Job: the front end of a toy robot's dummy cannon. Nothing is fired through it, but it must look like a cluster of barrels. The body behind shows five, one at the top and the rest evenly spaced.

Two body shells close round your part. Datum: the cannon's axis, at the rear face of the groove they form. The groove is 40.4 mm in diameter, and its front face is about 2 mm ahead. In front of it a lip leaves a 37.9 mm opening and ends 3.9 mm ahead. Behind the groove the opening is 34.8 mm. Two keys, 2.8 mm wide, cross the groove on the horizontal line and start 18.1 mm from the axis.

The toy will be dropped from 0.9 m, often on this end, and a child may pull one barrel with 70 N. Yearly quantity is 100,000.

Since the shells trap it, the part needs only a rim: 39.8 mm across and 1.5 thick, behind a 37.6 mm body. The lip overlaps that rim by about 0.95 mm all round. Two 3.2 mm notches take the keys and keep the part from turning. They would also take it upside down, so whoever fits it must set the gate's flat, which lies beside the top barrel, toward the cannon's top.

I mould it in one piece in red ABS. The face is a 3 mm plate, hollow behind. Five barrels stand 8 mm proud on a 25.5 mm circle.

Each barrel is 7.6 mm thick with a thicker foot, where a knock bends it most. Its bore is blind and opens by 1° a side toward the front, so the tool's pins pull out forward. Pulled sideways at the tip by 70 N, the foot (section modulus 51 mm³) sees 70 × 8 / 51 = 11 MPa. The face plate round the foot (radius 4.2 mm) is the weak spot: at 1.8 mm it would see up to about 3 × 560 / (π × 4.2 × 1.8²) = 39 MPa, where ABS yields at about 40, and the V groove close by, which would leave only 1.2 mm, would see more. So the plate is 3 mm thick, which brings it down to 3 × 560 / (π × 4.2 × 3²) = 14 MPa. The groove, 5.35 mm from the barrel's axis, then leaves 2.4 mm and sees about 3 × 560 / (π × 5.35 × 2.4²) = 17 MPa; even doubled at the sharp root of the V, that stays below yield.

The gate lies on a flat 0.4 mm deep in the rim, so its vestige stays clear of the groove.

The model, in build123d:

```python
"""Muzzle. Its rim lies on z = 0, and its barrels point to +z."""

import math
from build123d import *

GATE_FLAT = 0.4  # a gate that lies close to another piece is sunk so far, for its vestige
X, Y, Z = Vector(1, 0, 0), Vector(0, 1, 0), Vector(0, 0, 1)
CUT = Mode.SUBTRACT


def polar(r, angle):
    return r * math.cos(math.radians(angle)), r * math.sin(math.radians(angle))


def outline(points, place, arcs=True):
    """A closed wire through (u, v, corner). The corner is an arc of that radius, or a blend that reaches so far along each side."""
    spots, size = [place(*p[:2]) for p in points], [p[2] if len(p) > 2 else 0 for p in points]
    bends, edges = [], []
    for k, c in enumerate(spots):
        near = [(spots[j] - c, 0.47 if size[j] else 0.9) for j in (k - 1, (k + 1) % len(spots))]
        angle = math.radians(near[0][0].get_angle(near[1][0]))
        if arcs:
            reach = min(size[k] / math.tan(angle / 2), *(d.length * share for d, share in near))
            a, b = (c + d.normalized() * reach for d, _ in near)
            crown = c + ((a + b) / 2 - c) / (1 + math.sin(angle / 2))
            bends.append((a, b, size[k] and Edge.make_three_point_arc(a, crown, b)))
        else:
            a, b = (c + d.normalized() * min(size[k], d.length * share) for d, share in near)
            bends.append((a, b, size[k] and Edge.make_bezier(a, a + (c - a) * 0.57, b + (c - b) * 0.57, b)))
    for (_, b, bend), (a, _, _) in zip(bends, [*bends[1:], bends[0]]):
        edges += [bend, Edge.make_line(b, a)] if bend else [Edge.make_line(b, a)]
    return Wire(edges)


def frame(axis):
    """Directions of u and v in the plane across an axis: (y, z), (x, z) or (x, y)."""
    return (Y, Z) if axis.X else (X, Z) if axis.Y else (X, Y)


def block(x0, x1, y0, y1, z0, z1):
    (x0, x1), (y0, y1), (z0, z1) = sorted((x0, x1)), sorted((y0, y1)), sorted((z0, z1))
    return Solid.make_box(x1 - x0, y1 - y0, z1 - z0, Plane((x0, y0, z0)))


def turned(axis, at, profile):
    """A body of revolution about the line along X, Y or Z through at; the profile is (radius, place along the axis, corner)."""
    u, v = frame(axis)
    centre, side = u * at[0] + v * at[1], (u * 0.6 + v * 0.8)
    face = Face(outline(profile, lambda r, h: centre + side * r + axis * h))
    return Solid.revolve(face, 360, Axis(centre, axis))


def rod(axis, at, d, start, end, draft=0):
    """A round bar or hole along X, Y or Z: d across at its start, growing by the draft."""
    grow = abs(end - start) * math.tan(math.radians(draft))
    return turned(axis, at, [(0, start), (d / 2, start), (d / 2 + grow, end), (0, end)])


MUZZLE_R = 18.8
MUZZLE_TUBES, MUZZLE_PCD, MUZZLE_TUBE_D, MUZZLE_TUBE_L = 5, 25.5, 7.6, 8

face, plate = 4.2, 3  # the face's height, and the thickness that takes a pull on a barrel
with BuildPart() as muzzle:
    add(turned(Z, (0, 0), [(MUZZLE_R - 1.8, 0), (MUZZLE_R + 1.1, 0), (MUZZLE_R + 1.1, 1.5), (MUZZLE_R, 1.5), (MUZZLE_R - 0.1, face, 0.6), (8.2, face), (7.4, face - 0.6), (6.6, face), (0, face + 0.4), (0, face - plate), (MUZZLE_R - 1.9, face - plate)]))
    for k in range(MUZZLE_TUBES):
        at = polar(MUZZLE_PCD / 2, 90 + k * 360 / MUZZLE_TUBES)
        r, top = MUZZLE_TUBE_D / 2, face + MUZZLE_TUBE_L
        add(turned(Z, at, [(0, face - 1), (r + 0.4, face - 1), (r + 0.3, face + 4), (r, face + 4.3), (r - 0.1, top, 0.3), (0, top)]))
        add(rod(Z, at, 4.9, face, top + 1, 1), mode=CUT)
    add([block(s * (MUZZLE_R - 0.9), s * 25, -1.6, 1.6, -1, 1.6) for s in (1, -1)], mode=CUT)  # keys
    add(block(-10, 10, MUZZLE_R + 1.1 - GATE_FLAT, 25, -1, 1.6), mode=CUT)  # flat for the gate

result = muzzle.part
```
